- Closes the rear end of a motor's rotor core, a stack of 46 thin sheets, and carries flux between the magnets with the rest.
- Angles start at the middle of a north pole.
- Shaft: knurled, 9 mm across; the core is pressed on it.
- Four arc magnets, 64° wide and 3 mm thick, are glued round the core with their inner face at radius 10.1 mm. They must keep their spacing while the glue sets. They reach from 0.05 to 15.75 mm behind the core's front end; the core is 16.1 mm long.
- The sheet before it has four projections, 1.52 mm across and 0.2 high, at radius 8, at 45, 135, 225 and 315°.
- A brass balance disc, 26 mm across and 1.5 thick, lies flat against its rear face.
- Two 1.9 mm pegs of a sensor magnet's carrier pass through that disc and enter at radius 7.4, at 0 and 180°, and set its angle.
- The whole core passes 0.48 N·m at peak, up to 4,700 rpm.
- One per motor, 20,000 a year.

The sheet is stamped from 0.35 mm electrical steel in a progressive die, so every feature that places another piece comes from one tool.

- The rim is 20.1 mm across, which leaves 0.05 mm of glue under the magnets on the other 45 sheets. The magnets end where this sheet begins, at 45 × 0.35 = 15.75 mm; it keeps the outline so that the same punches cut all 46.
- Four ribs, 4.4 mm wide, rise to radius 10.5. On the other sheets they stand between the magnets and space them to about 0.1 mm a side, without a fixture.
- The bore is 8.9 mm, 0.1 under the knurl. Each sheet passes about 0.48 / 46 = 0.01 N·m.
- The peg holes are 2 mm, which lets the carrier turn by 0.4° either way. They lie under pole middles, where the iron carries least flux from pole to pole.
- Four 1.5 mm holes go right through and grip the last projections. These end inside the sheet, so the end face stays flat.

The part in CadQuery (millimetres):

```python
"""Rotor end lamination."""

import math
import cadquery as cq

SHEET_T = 0.35
LOCK_D = 1.5
SEAT_D = 9
KNURL_GRIP = 0.1
CORE_D, ROTOR_LOCK_R = 20.1, 8
SPACER_W, SPACER_U, SPACER_R, BED_ARC = 4.4, 10.5, 0.2, 61  # the core's ribs between the magnets, and the beds between these
INDEX_ANGLES, INDEX_R = (0, 180), 7.4  # under the north poles: the holes for the carrier's pegs
INDEX_HOLE = 2
POLES = 4


def turned(angle, u, v=0):
    """The point u along and v across the radius at that angle."""
    c, s = math.cos(math.radians(angle)), math.sin(math.radians(angle))
    return u * c - v * s, u * s + v * c


POLE_ANGLES = [k * 360 / POLES for k in range(POLES)]
ROTOR_LOCKS = [turned(a + 180 / POLES, ROTOR_LOCK_R) for a in POLE_ANGLES]
INDEX_PLACES = [turned(a, INDEX_R) for a in INDEX_ANGLES]
CORE_BORE = SEAT_D - KNURL_GRIP


def spacer_corners(angle):
    """The corners of the rib at that angle, from root to root."""
    r, half, lean = CORE_D / 2, SPACER_W / 2, math.radians(180 / POLES - BED_ARC / 2)
    root = (r - half * math.sin(lean)) / math.cos(lean)
    spacer = [(root, -half), (SPACER_U, -half), (SPACER_U, half), (root, half)]
    return [turned(angle, u, v) for u, v in spacer]


def rotor_core():
    """The core's rim, a bed for each magnet and a rib between each two."""
    r = CORE_D / 2
    outline = cq.Workplane("XY").moveTo(*turned(-BED_ARC / 2, r))
    corners = []
    for a in POLE_ANGLES:
        outline = outline.threePointArc(turned(a, r), turned(a + BED_ARC / 2, r))
        spacer = spacer_corners(a + 180 / POLES)
        for point in [*spacer, turned(a + 360 / POLES - BED_ARC / 2, r)]:
            outline = outline.lineTo(*point)
        corners += spacer
    core = outline.close().extrude(SHEET_T)

    uprights = core.edges("|Z")
    edges = [
        uprights.edges(cq.selectors.NearestToPointSelector((x, y, SHEET_T / 2))).val()
        for x, y in corners
    ]
    return core.newObject(edges).fillet(SPACER_R)


result = (
    rotor_core()
    .faces(">Z").workplane(origin=(0, 0, 0))
    .hole(CORE_BORE)
    .faces(">Z").workplane(origin=(0, 0, 0))
    .pushPoints(INDEX_PLACES)
    .hole(INDEX_HOLE)
    .faces(">Z").workplane(origin=(0, 0, 0))
    .pushPoints(ROTOR_LOCKS)
    .hole(LOCK_D)
)
```
